- Identifies a plug-in optical transceiver: type, serial number and approvals, read with the module in the hand.
- It sits on the flat top of a nickel-plated metal housing, in a recess 31.7 mm long, 10.2 mm wide and 0.15 mm deep, with 0.9 mm corner radii.
- The housing slides into a close-fitting metal cage, so nothing may stand above the recess's rim.
- Placed by hand at the end of assembly, with no curing.
- Case temperature 0 to 70 °C.
- 200,000 a year.

The sliding fit decides the thickness. Polyester film 0.1 mm thick, its adhesive included, lies 0.05 mm below the rim of the 0.15 mm recess, so the cage passes over it without catching an edge. Polyester also stands the 70 °C case, and a self-adhesive back needs no curing.

The label is 30.5 x 9 mm. That leaves 1.2 mm of spare room in both length and width, enough to place it by hand without an edge climbing the recess's wall. Its corners have a small 0.2 mm radius, which still clears the recess's rounder corners when it is centred. The outline is cut from film.

CAD program (CadQuery, mm):

```python
"""Top label."""

import cadquery as cq

LABEL_T = 0.1
TOP_LABEL = (30.5, 9)


def make_slab(length, width, thickness, radius):
    return (
        cq.Workplane("XY")
        .box(length, width, thickness, centered=(True, True, False))
        .edges("|Z")
        .fillet(radius)
    )


result = make_slab(*TOP_LABEL, LABEL_T, 0.2)
```
